If a robot's controller fails, an iron dog on its turning body runs into a fixed steel post. Design the cushion on that post.

Datum: the post's centre, at the ledge from which it rises.
- Post: 60 mm along the blow, 50 mm across it, 130 mm high, top edges rounded. The ledge is 144 mm long along the blow.
- The dog strikes from either side with a flat flank, from 2 to 104 mm above the ledge. It reaches 6 mm past the post's centre from the robot's side.
- The robot's turning skirt passes 45 mm from the post's centre, and a grease nipple above it, 89 mm over the ledge, passes at 43 mm.
- Worst blow: about 1,200 J, arm stretched and loaded at 90°/s. The dog should see no more than 80 kN.
- Replaceable without tools; grease and spatter.
- 300 a year.

A force limit with this much energy calls for a long, soft stroke, so the cushion is cellular polyurethane, which can be squeezed far with little bulging toward the skirt. One hollow block serves both directions.

Along the blow it is 144 mm long, as long as the ledge, which leaves 42 mm of foam on each flank. Across it is 80 mm, so it clears the skirt by 5 mm and the nipple by 3 mm. It stands 142 mm high, with a 12 mm cap over the post.

It is foamed in a two-plate mould that parts on the rim, with 0.6° draft inside and out. That draft also holds it: the pocket narrows from 60 × 50 to about 57 × 47 mm at its end, so the block is stretched over the post and needs no screws.

I estimate 750 J at 75 kN for either flank. That falls short of the worst blow by 450 J, and a lower speed at full reach can't be counted on once the controller has failed. At the same squeeze and force the energy grows with the thickness, so before it is made each flank must grow from 42 to 42 × 1,200 / 750 = 67 mm. The block is then 194 mm long, 25 mm past the ledge at each end, and needs a drop test.

The part in FreeCAD (millimetres):

```python
"""Stop block."""

import math
import FreeCAD as App
import Part
from FreeCAD import Vector

STOP_T = 50
STOP_W = 60
STOP_H = 213
STOP_FOOT = (144, 83)
STOP_BLOCK, STOP_BLOCK_R = (STOP_FOOT[0], 80, 142), 6


def outline(width, thick, radius, z=0):
    """A rectangle centred on the z axis, with rounded corners."""
    x, y = width / 2, thick / 2
    cx, cy = x - radius, y - radius
    up = Vector(0, 0, 1)
    return Part.Wire([
        Part.makeLine(Vector(-cx, -y, z), Vector(cx, -y, z)),
        Part.makeCircle(radius, Vector(cx, -cy, z), up, 270, 360),
        Part.makeLine(Vector(x, -cy, z), Vector(x, cy, z)),
        Part.makeCircle(radius, Vector(cx, cy, z), up, 0, 90),
        Part.makeLine(Vector(cx, y, z), Vector(-cx, y, z)),
        Part.makeCircle(radius, Vector(-cx, cy, z), up, 90, 180),
        Part.makeLine(Vector(-x, cy, z), Vector(-x, -cy, z)),
        Part.makeCircle(radius, Vector(-cx, -cy, z), up, 180, 270),
    ])


def drafted(width, thick, radius, depth, draft):
    """The rounded rectangle drawn up from the parting plane, with draft."""
    inset = depth * math.tan(math.radians(draft))
    bottom = outline(width, thick, radius)
    top = outline(width - 2 * inset, thick - 2 * inset, radius - inset, depth)
    return Part.makeLoft([bottom, top], True, True)


def make_stop_block():
    width, thick, height = STOP_BLOCK
    buffer = drafted(width, thick, STOP_BLOCK_R + 3, height, 0.6)
    top_edges = [e for e in buffer.Edges if e.CenterOfMass.z > height - 0.01]
    buffer = buffer.makeFillet(STOP_BLOCK_R, top_edges)
    return buffer.cut(drafted(STOP_W, STOP_T, 2, STOP_H - STOP_FOOT[1], 0.6))


result = make_stop_block()
Part.show(result)
```
